- First link of a palletizing robot, from shoulder to elbow, 1,220 mm between axes. Datum: shoulder axis and the robot's middle plane.
- Shoulder drive's output face: 62 mm right, 315 mm pilot; twelve M16 on 255 mm come from the right. The drive's case, 353 mm across, reaches in to 85 mm right.
- Room at the shoulder: 115 mm right. From 55 mm left a crank's 390 mm drum turns on the same axis.
- Elbow bearings, 90 mm outside: from 70 to 102 mm right and 170 to 202 mm left, each with a 90 x 10 seal inboard. Covers of 150 mm, six M6 on 122, at 112 right and 212 left.
- The forearm swings between; its hub ends 45 mm right and 145 left.
- Turret buffers stop the arm 47° back, at 242 mm radius, and 103° forward, 248 mm below the axis.
- The arm carries four 50 mm buffers with M10 studs, which stop the forearm: two in front, 936 mm from the shoulder axis, 10 and 100 mm left; two behind, at 942 mm, 8 and 92 mm left.
- Drive torque: 4,900 N m held, 17,500 peak.
- 300 a year, dusty hall.

The link has to be stiff in bending and in twist, which calls for a closed box. A cored sand casting in ductile iron gives the box, the drum and the elbow's fork in one piece.

The column is about 244 x 200 mm near the shoulder, with 14 mm walls. Three openings of 108 x 70 mm in its front face support the core and let the sand out. At the first of them the peak torque leaves about 12.9 kN m, some 20 MPa nominal, so even the raised stress at the opening's edge is safe.

The drum is 420 mm across, with a 32 mm wall for the drive's screws; the pilot centres it and one pin sets the angle. The fork's ears are 38 mm plates with bosses of 145 to 152 mm, by the draft, round the bearings, bored in line so the elbow runs true. Lugs on both faces meet the turret's buffers.

The model, in CadQuery:

```python
"""Lower arm. From the shoulder axis and the robot's middle plane, x runs to the elbow, y to the back and z to the right."""

import math
import cadquery as cq

LOWER_ARM_LENGTH = 1220
DRAFT = 1.5
LEAD = 1
CORED = 5
PITCH = {3: 0.5, 4: 0.7, 5: 0.8, 6: 1, 8: 1.25, 10: 1.5, 12: 1.75, 16: 2, 20: 2.5, 24: 3}
DRAIN_PLUGS = {"Waist": (18, 1.5, 10), "Arm": (14, 1.5, 10), "Flange": (8, 1, 8)}  # DIN 906: thread, pitch, length
GAUGE_HOLE = (8, 10)  # a pair at each axis takes the mastering gauge's pins when that axis is at zero
SHOULDER_RV = dict(body=353, carrier_d=315, carrier=(-113, 43), out_pcd=255, out_bolt=16, out_bolts=12)
PILOT_DEPTH = 8
MOUNT_RELIEF = 12
CARRIER_DOWEL = dict(shank_d=12, shank=15)  # a solid reducer's pilot centres its link, and one diamond pin sets the angle
REDUCER_SEAT = 175
SHOULDER_GAUGE = 150
GAUGE_IN = 15
LOWER_ARM_ROWS = (
    (60, -170, 112, -100, 100), (250, -168, 84, -100, 100), (420, -165, 68, -100, 100), (790, -165, 66, -100, 100),
    (860, -165, 66, -122, 102), (950, -162, 68, -200, 107), (1020, -146, 70, -208, 108), (1220, -73, 73, -208, 108),
)
LOWER_DRUM_D, LOWER_DRUM_RIGHT, LOWER_DRUM_LEFT = 420, 110, -50
LOWER_ARM_WALL, MOUNT_THICK = 14, 32
CORE_HOLE, CORE_HOLES = (108, 70), (322, 542, 762)
EAR_D, EAR_PLATE, FORK_ROOT = 156, 42, ((1050, -190), (1095, -60), (1095, 10), (985, 95))
ARM_LUG, ARM_BUFFER_AT, ARM_BUFFERS_ACROSS = (100, 200, -240, 84), 936, (-100, -10)
BACK_LUG, BACK_BUFFER_AT, BACK_BUFFERS_ACROSS = (268, 85, 103, -14, 92), 942, (-92, -8)  # lug: radius, angles from and to, z from and to
ARM_DRAIN = 120
CRANK_DRUM_D = 390
BOSS_RIGHT = 45
ELBOW_BOSS_LEFT = -145
MAIN_BEARING = (50, 90, 32)
SPACER = (62, 25)
EAR_GAP = 5
EAR_LIP = (76, 5)
KEEPER_THICK = 10
EAR_NIPPLE = (70, 36, 28)  # radius, z from the forearm's boss, and the slant that leads behind the seal
EAR_FACE = SPACER[1] + MAIN_BEARING[2] + KEEPER_THICK  # from the forearm's boss
CAP_PCD = 122
CAP_BOLTS = 6
X, Y, Z = (1, 0, 0), (0, 1, 0), (0, 0, 1)


def turn(axis, degrees):
    return cq.Location((0, 0, 0), axis, degrees)


FLIP = turn(X, 180)
SIDE = turn(X, 90)  # z toward the arm's front
UPRIGHT = turn(X, -90)  # z toward the arm's back


def polar(radius, degrees):
    return radius * math.cos(math.radians(degrees)), radius * math.sin(math.radians(degrees))


def up(z):
    return cq.Location((0, 0, z))


def down(z):
    """A face at z that looks along -z."""
    return up(z) * FLIP


def radial(radius, degrees, z):
    """A place on a rim about z, looking outward."""
    return turn(Z, degrees) * cq.Location((radius, 0, z)) * turn(Y, 90)


def circle_of(count, pcd, at=cq.Location()):
    return [at * cq.Location((*polar(pcd / 2, (180 + 360 * k) / count), 0)) for k in range(count)]


def raised(places, z):
    return [at * up(z) for at in places]


def placed(part, places):
    return cq.Workplane().newObject([part.val().moved(at) for at in places])


def revolved(points):
    return cq.Workplane("XZ").polyline(points).close().revolve(360, (0, 0, 0), (0, 1, 0))


def drilled(places, d, depth, tap=0, length=0):
    mouth = [(tap / 2, 0), (tap / 2, -length), (d / 2, -length)] if tap else [(d / 2, 0)]
    return placed(revolved([(0, 0), *mouth, (d / 2, -depth), (0, -depth - 0.3 * d)]), places)


def tapped(places, thread, length):
    pitch = PITCH[thread]
    return drilled(places, round(thread - pitch + 0.01, 1), length + 3 * pitch, thread, length)


def drain(at, plug, depth):
    d, pitch, length = DRAIN_PLUGS[plug]
    return drilled([at * up(1)], d - pitch, depth + 1, d, length + 1 + 2 * pitch)


def nipple_holes(places, depth):
    """On a curved face, in a counterbore whose drill's point clears the nipple's hexagon."""
    sunk = 13
    places = raised(places, sunk)
    return [drilled(places, 14, sunk - 1.2), drilled(places, 5, sunk + depth, 6, sunk + 10)]


def seat(places, d, depth):
    return placed(revolved([(0, 0), (d / 2 + LEAD, 0), (d / 2, -LEAD), (d / 2, -depth), (0, -depth)]), places)


def outline(*corners):
    """A polygon whose corners (x, y, radius) are rounded."""
    sketch = cq.Sketch().polygon([corner[:2] for corner in corners + corners[:1]])
    for x, y, radius in corners:
        if radius:
            sketch = sketch.reset().vertices(cq.NearestToPointSelector((x, y, 0))).fillet(radius)
    return sketch.reset()


def disc(d):
    return cq.Sketch().circle(d / 2)


def drafted(sketch, start, end, edge=0, draft=DRAFT):
    """The sketch at z = start, drawn to z = end with draft; the far edge is rounded."""
    part = cq.Workplane().placeSketch(sketch).extrude(abs(end - start), taper=draft)
    if edge:
        part = part.faces(">Z").edges().fillet(edge)
    if end < start:
        part = part.mirror("XY")
    return part.translate((0, 0, start))


def slab(sketch, low, high, edge=0):
    """Drafted both ways from the parting at z = 0."""
    return drafted(sketch, 0, low, edge).union(drafted(sketch, 0, high, edge))


def row_at(rows, x):
    """The row at x, on curves that pass through the given rows and never overshoot them."""
    def slope(k, i):
        rates = [(b[i] - a[i]) / (b[0] - a[0]) for a, b in zip(rows[max(k - 1, 0):k + 1], rows[max(k - 1, 0) + 1:k + 2])]
        return 2 * rates[0] * rates[-1] / (rates[0] + rates[-1]) if rates[0] * rates[-1] > 0 else 0

    k = min(max(sum(row[0] <= x for row in rows) - 1, 0), len(rows) - 2)
    span = rows[k + 1][0] - rows[k][0]
    t = (x - rows[k][0]) / span
    return [(1 - t) ** 2 * ((1 + 2 * t) * rows[k][i] + t * span * slope(k, i))
            + t * t * ((3 - 2 * t) * rows[k + 1][i] + (t - 1) * span * slope(k + 1, i)) for i in range(1, len(rows[0]))]


def lofted(rows, edge, wall=0, span=None, step=30):
    """A link's body through its rows, with flat sides, round edges and draft from the parting at z = 0. With wall: the room inside."""
    start, end = span or (rows[0][0], rows[-1][0])
    count, sections = round((end - start) / step), []
    for k in range(count + 1):
        x = start + (end - start) * k / count
        steep = [math.hypot(1, (b - a) / 40) for a, b in zip(row_at(rows, x - 20), row_at(rows, x + 20))]
        y0, y1, z0, z1 = (size + way * wall * s for size, way, s in zip(row_at(rows, x), (1, -1, 1, -1), steep))
        lean0, lean1 = (math.tan(math.radians(DRAFT)) * s for s in steep[:2])
        ends = [(y0, 0), (y0 + lean0 * z1, z1), (y1 - lean1 * z1, z1), (y1, 0), (y1 + lean1 * z0, z0), (y0 - lean0 * z0, z0)]
        ends = [cq.Vector(x, y, z) for y, z in ends]
        edges, last = [], ends[0]
        for a, b, c in zip(ends, ends[1:] + ends[:1], ends[2:] + ends[:2]):
            back = edge if b.z != 0 else 0
            near, far = b - (b - a).normalized() * back, b + (c - b).normalized() * back
            edges.append(cq.Edge.makeLine(last, near))
            if back:
                edges.append(cq.Edge.makeTangentArc(near, b - a, far))
            last = far
        sections.append(cq.Wire.assembleEdges(edges))
    return cq.Workplane(obj=cq.Solid.makeLoft(sections))


def fork_root(low, high, lower=0):
    points = [(x - lower, y) for x, y in FORK_ROOT]
    points += [(1340, FORK_ROOT[-1][1]), (1340, FORK_ROOT[0][1])]
    return cq.Workplane("XY", origin=(0, 0, low)).polyline(points).close().extrude(high - low)


SHOULDER_MOUNT = REDUCER_SEAT + SHOULDER_RV["carrier"][0]
ELBOW_BOSSES = (up(BOSS_RIGHT), down(ELBOW_BOSS_LEFT))
LOWER_EARS = [cq.Location((LOWER_ARM_LENGTH, 0, 0)) * at * up(EAR_FACE) for at in ELBOW_BOSSES]
ARM_BUFFERS = [
    cq.Location((ARM_BUFFER_AT, row_at(LOWER_ARM_ROWS, ARM_BUFFER_AT)[0], 0)) * turn(X, DRAFT) * turn(Z, 4) * up(z) * SIDE
    for z in ARM_BUFFERS_ACROSS
]
ARM_BUFFERS += [
    cq.Location((BACK_BUFFER_AT, row_at(LOWER_ARM_ROWS, BACK_BUFFER_AT)[1], 0)) * turn(X, -DRAFT) * turn(Z, 2) * up(z) * UPRIGHT
    for z in BACK_BUFFERS_ACROSS
]
EAR_SEAT = (MAIN_BEARING[1], EAR_FACE - EAR_GAP - EAR_LIP[1])
LOWER_ARM_SEATS = [
    seat([up(SHOULDER_MOUNT + PILOT_DEPTH)], SHOULDER_RV["carrier_d"], PILOT_DEPTH),
    seat(LOWER_EARS, *EAR_SEAT),
]
CAP_SCREWS = circle_of(CAP_BOLTS, CAP_PCD)
RELIEF_D = SHOULDER_RV["out_pcd"] - 4 * SHOULDER_RV["out_bolt"]  # within the ring that the reducer's carrier bears on


def ear_nipples(ears, degrees):
    radius, z, slant = EAR_NIPPLE
    return [ear * radial(radius, side * degrees, z - EAR_FACE) * turn(Y, -slant) for ear, side in zip(ears, (1, -1))]


def ear_bore():
    """The hole that the sand leaves in an ear, from the ear's face; a lip at its end stops the seal."""
    floor = -EAR_SEAT[1]
    return drafted(disc(MAIN_BEARING[1] - CORED), 0, floor).union(drafted(disc(EAR_LIP[0]), floor, EAR_GAP - EAR_FACE - 2))


ARM_NIPPLES, EAR_GREASE_WAY = ear_nipples(LOWER_EARS, 30), 30
ARM_DRAIN_PLACE = radial(LOWER_DRUM_D / 2 - 1, ARM_DRAIN, SHOULDER_MOUNT - MOUNT_RELIEF)
LOWER_ARM_HOLES = [
    tapped(circle_of(SHOULDER_RV["out_bolts"], SHOULDER_RV["out_pcd"], up(SHOULDER_MOUNT)), 16, MOUNT_THICK + 4),
    drilled([cq.Location((SHOULDER_RV["out_pcd"] / 2, 0, SHOULDER_MOUNT))], CARRIER_DOWEL["shank_d"], CARRIER_DOWEL["shank"]),
    tapped([ear * at for ear in LOWER_EARS for at in CAP_SCREWS], 6, 15),
    *nipple_holes(ARM_NIPPLES, EAR_GREASE_WAY),
    tapped(raised(ARM_BUFFERS, 1), 10, 22),
    drain(ARM_DRAIN_PLACE, "Arm", (LOWER_DRUM_D - RELIEF_D) / 2 + 6),
    drilled([radial(LOWER_DRUM_D / 2 - 2, SHOULDER_GAUGE - 90, LOWER_DRUM_RIGHT - GAUGE_IN)], *GAUGE_HOLE),
]


def lower_arm_body():
    start, end, front, half = ARM_LUG
    tip, first, last, low, high = BACK_LUG
    room_d = SHOULDER_RV["body"] + 14
    ears = slab(disc(EAR_D), ELBOW_BOSS_LEFT - EAR_FACE, BOSS_RIGHT + EAR_FACE).translate((LOWER_ARM_LENGTH, 0, 0))
    # the corner where the ears meet the column
    corner = cq.selectors.BoxSelector(
        (LOWER_ARM_LENGTH - EAR_D, -EAR_D, -300), (LOWER_ARM_LENGTH - 5, EAR_D, 300), boundingbox=True
    )
    arm_lug = outline((start, -150, 0), (start + 18, front, 12), (end - 40, front, 20), (end + 20, -150, 0))
    back_lug = outline((*polar(190, first - 20), 0), (*polar(tip, first + 6), 14), (*polar(tip, last), 8), (*polar(190, last), 0))
    return (
        lofted(LOWER_ARM_ROWS, 16)
        .union(ears)
        .edges(corner)
        .fillet(30)
        .cut(drafted(disc(CRANK_DRUM_D + 16), LOWER_DRUM_LEFT, -130, draft=-DRAFT))
        .union(slab(disc(LOWER_DRUM_D), LOWER_DRUM_LEFT - 2, LOWER_DRUM_RIGHT, 5))
        .union(slab(arm_lug, -half / 2, half, 8))
        .union(slab(back_lug, low, high, 4))
        .cut(drafted(disc(room_d), LOWER_DRUM_RIGHT, SHOULDER_MOUNT + PILOT_DEPTH, 4))
        .cut(drafted(disc(SHOULDER_RV["carrier_d"] - 8), SHOULDER_MOUNT + PILOT_DEPTH, SHOULDER_MOUNT))
        .cut(drafted(disc(room_d), LOWER_DRUM_LEFT - 2, SHOULDER_MOUNT - MOUNT_THICK, 8))
        .cut(drafted(disc(RELIEF_D), SHOULDER_MOUNT, SHOULDER_MOUNT - MOUNT_RELIEF, 4))
        .cut(placed(ear_bore(), LOWER_EARS))
    )


def lower_arm_cores():
    """The column's room with its three holes, and the gap of the fork."""
    right, left = BOSS_RIGHT + EAR_FACE - EAR_PLATE, ELBOW_BOSS_LEFT - EAR_FACE + EAR_PLATE
    core_holes = (
        cq.Workplane("XZ")
        .pushPoints([(x, 0) for x in CORE_HOLES])
        .rect(*CORE_HOLE)
        .extrude(205)
        .edges("|Y")
        .fillet(CORE_HOLE[1] / 2 - 1)
    )
    room = (
        lofted(LOWER_ARM_ROWS, 8, LOWER_ARM_WALL, (100, 1090))
        .cut(cq.Workplane("XY", origin=(0, 0, -150)).circle(LOWER_DRUM_D / 2 + 7).extrude(300))
        .cut(fork_root(-250, 150, LOWER_ARM_WALL + 4))
        .union(core_holes)
    )
    ear_insides = drafted(disc(EAR_D - 16), -EAR_PLATE + 1, EAR_GAP - EAR_FACE, draft=10)
    gap = fork_root(left, right).cut(placed(ear_insides, LOWER_EARS))
    return room, gap


piece = lower_arm_body()
for core in lower_arm_cores():
    piece = piece.cut(core)
for seats in LOWER_ARM_SEATS:
    piece = piece.cut(seats)
for holes in LOWER_ARM_HOLES:
    piece = piece.cut(holes)

result = piece
```
